In a camera gimbal, a 4 kg camera tilts in a cradle inside a roll ring. This part holds one pivot and the tilt motor. Sizes across are from the camera's centreline.

- Ring: flat rear face, 8 mm ahead of the tilt axis. Two M3 screws come through it, 104 mm across, 9 mm above and below the axis.
- Pivot: an M5 screw on the tilt axis from the camera's side. Its sleeve ends 93 mm across.
- Tilt gear: 62 mm over its teeth, 82 to 89 mm across.
- Gearmotor: shaft 39 mm behind the tilt axis, reaching 18 mm inward from the mounting face. Four M3 holes, 33 × 18 mm, with the shaft midway between the long sides and 9 mm from one short side. The pinion is 12 mm long, with a 14 mm hub behind 6 mm of teeth.
- A yoke plate, 2 to 4.5 mm behind the tilt axis, leaves 117 mm of radius about the roll axis.
- Peak torque 3.6 N·m. 40 a year.

The gears need 39 mm centres, so pivot and motor share one piece, milled from 6061-T6 plate. The motor's screw holes have some play, so the mesh is set at assembly. One screw lies behind the tilt gear, 26 mm from its axis: the other three lock the mesh, then the cradle comes out and the fourth is tightened.

A block 16 × 18 × 28 mm stands on the ring. It takes the M5 pivot thread, 10 mm deep, and two M3 threads from the ring. Its far corner is 112 mm from the roll axis, inside the yoke's 117. The peak torque pulls at most 3.6 / 0.018 = 200 N on an M3 screw.

An 8 mm web runs back from the block to a 45 × 30 mm pad, which dips 45 degrees with the motor. The motor sits on its outer face, 101 mm across, so its 18 mm shaft ends at 83 mm and the pinion meets the gear.

The pad is thinned to 3 mm where needed: a 16 mm pocket clears the pinion's 14 mm hub, and 6.5 mm pockets sink the motor's screw heads away from the gear.

The model, in FreeCAD:

```python
"""Tilt motor mount."""

import math
import FreeCAD as App
import Part
from FreeCAD import Vector

GEAR_MODULE = 1
SMALL_TEETH = 18
WHEEL_TEETH = 60
GEAR_W = 6
GEAR_CENTRES = GEAR_MODULE * (SMALL_TEETH + WHEEL_TEETH) / 2
RING_SIDE = 93
MOTOR_HOLES = [(x, y) for x in (-9, 24) for y in (-9, 9)]  # worm gearmotor, 33 x 18
SHELF = 3
TILT_X, TILT_BOLT_Y, TILT_BOLT_Z, TILT_WEB_Y, TILT_MOTOR_DIP = 11, 104, 9, 98, 45
PITCH = {3: 0.5, 4: 0.7, 5: 0.8, 6: 1.0, 8: 1.25}
CLEAR = {3: 3.4, 4: 4.5, 5: 5.5, 6: 6.6}
X = Vector(1, 0, 0)
Y = Vector(0, 1, 0)
SIDES = (-1, 1)


def block(x, y, z):
    """A box between the limits x, y and z."""
    return Part.makeBox(*(abs(b - a) for a, b in (x, y, z)), Vector(min(x), min(y), min(z)))


def drill(piece, points, way, d, depth):
    return piece.cut([Part.makeCylinder(d / 2, depth, p, way) for p in points])


def tap(piece, points, way, d, depth):
    """Blind threads, drilled three pitches deeper."""
    piece = drill(piece, points, way, d, depth)
    return drill(piece, points, way, d - PITCH[d], depth + 3 * PITCH[d])


TILT_BOLTS = [(s * TILT_BOLT_Y, k * TILT_BOLT_Z) for s in SIDES for k in SIDES]


def tilt_block():
    """On the ring's aft face. x runs aft from the middle of the ring's thickness, 11 ahead of the tilt axis; y runs out from the camera's centreline, and z up from the tilt axis."""
    piece = block((GEAR_W / 2, TILT_X + 8), (RING_SIDE, 111), (-14, 14))
    piece = tap(piece, [Vector(TILT_X, RING_SIDE, 0)], Y, 5, 10)
    return tap(piece, [Vector(GEAR_W / 2, y, z) for y, z in TILT_BOLTS[2:]], X, 3, 8)


TILT_MOTOR = App.Placement(
    Vector(TILT_X + GEAR_CENTRES, TILT_WEB_Y + SHELF, 0),
    App.Rotation(Y, TILT_MOTOR_DIP) * App.Rotation(X, 90),
)

thickness = TILT_WEB_Y + SHELF - RING_SIDE
arm = block((TILT_X, TILT_X + GEAR_CENTRES), (RING_SIDE, RING_SIDE + thickness), (-14, 14))
pad = Part.makeBox(45, 30, thickness, Vector(7.5 - 45 / 2, -30 / 2, 0))
pad = pad.makeFillet(5, [e for e in pad.Edges if abs(e.CenterOfMass.z - thickness / 2) < 0.01])
plate = arm.fuse(pad.transformed(TILT_MOTOR.toMatrix())).removeSplitter()

# Rounds the sharp inside corners, as the cutter leaves them.
inside_x = TILT_X + GEAR_CENTRES - (15 / math.cos(math.radians(TILT_MOTOR_DIP)) - 14)
inside = [
    e for e in plate.Edges
    if e.BoundBox.XLength < 0.01
    and e.BoundBox.ZLength < 0.01
    and abs(e.CenterOfMass.x - inside_x) < 0.01
    and abs(abs(e.CenterOfMass.z) - 14) < 0.01
]
plate = plate.makeFillet(5.5, inside)

mount = tilt_block().fuse(plate).removeSplitter()
mount = tap(mount, [Vector(TILT_X, RING_SIDE, 0)], Y, 5, 10)
mount = drill(mount, [TILT_MOTOR.Base], -Y, 9, SHELF)
mount = drill(mount, [TILT_MOTOR.multVec(Vector(*p, 0)) for p in MOTOR_HOLES], -Y, CLEAR[3], SHELF)
mount = drill(mount, [TILT_MOTOR.multVec(Vector(0, 0, SHELF))], -Y, 16, 10)
mount = drill(mount, [TILT_MOTOR.multVec(Vector(*p, SHELF)) for p in MOTOR_HOLES], -Y, 6.5, 10)

result = mount.removeSplitter()
Part.show(result)
```
